We need a seal behind the drone's lamp housing, which is screwed to a flat metal bracket and is hosed down daily.

The housing's open back has straight long sides and fully round ends, 106 x 40 mm overall, with a 2 mm wall. Inside it, screw bosses of 5.9 mm stand at 37 mm either side of the centre and 15 mm above and below, for 2.9 mm tapping screws that come through the bracket. The screws are set so that the housing stands 1 mm off the bracket.

A cable enters through a grommet in the bracket, 10.7 mm across and 34 mm to one side of the centre; it must stay free. The housing is plastic and should not be bent by the seal. 1,200 a year.

Only four screws press a thin plastic housing here, so the seal must be soft. Closed-cell foam seals at low pressure and doesn't soak up water. I use 1.5 mm sheet, squeezed by a third to the 1 mm gap, and cut it with a die.

The outside follows the housing, 106 x 40 mm. The band is 10 mm wide, which covers the wall and the whole foot of each boss, so that water can't creep in along the screws. Four 3 mm holes fit closely round the 2.9 mm screws and also place the gasket; about 3 mm of foam or more is left on either side of them.

The opening that remains is 86 x 20 mm. It leaves the cable's grommet free all round.

CAD program (FreeCAD, mm):

```python
"""Lamp gasket. Closed-cell foam between the lamp case and the nose bracket, squeezed by a third"""

import FreeCAD as App
import Part
from FreeCAD import Vector

SIDES = (1, -1)
FOAM_T = 1.5
LAMP_W = 106
LAMP_H = 40
LAMP_BACK_BOSS = (37, 15)
LAMP_GASKET_W = 10
LAMP_BACK_BOSSES = [(x * LAMP_BACK_BOSS[0], y * LAMP_BACK_BOSS[1]) for x in SIDES for y in SIDES]


def slot(width, height):
    """Solid slot, centred on the origin, FOAM_T thick"""
    r = height / 2
    x = width / 2 - r
    wire = Part.Wire([
        Part.LineSegment(Vector(-x, -r, 0), Vector(x, -r, 0)).toShape(),
        Part.Arc(Vector(x, -r, 0), Vector(x + r, 0, 0), Vector(x, r, 0)).toShape(),
        Part.LineSegment(Vector(x, r, 0), Vector(-x, r, 0)).toShape(),
        Part.Arc(Vector(-x, r, 0), Vector(-x - r, 0, 0), Vector(-x, -r, 0)).toShape(),
    ])
    return Part.Face(wire).extrude(Vector(0, 0, FOAM_T))


gasket = slot(LAMP_W, LAMP_H)
gasket = gasket.cut(slot(LAMP_W - 2 * LAMP_GASKET_W, LAMP_H - 2 * LAMP_GASKET_W))
for x, y in LAMP_BACK_BOSSES:
    gasket = gasket.cut(Part.makeCylinder(1.5, FOAM_T, Vector(x, y, 0)))

result = gasket
Part.show(result)
```
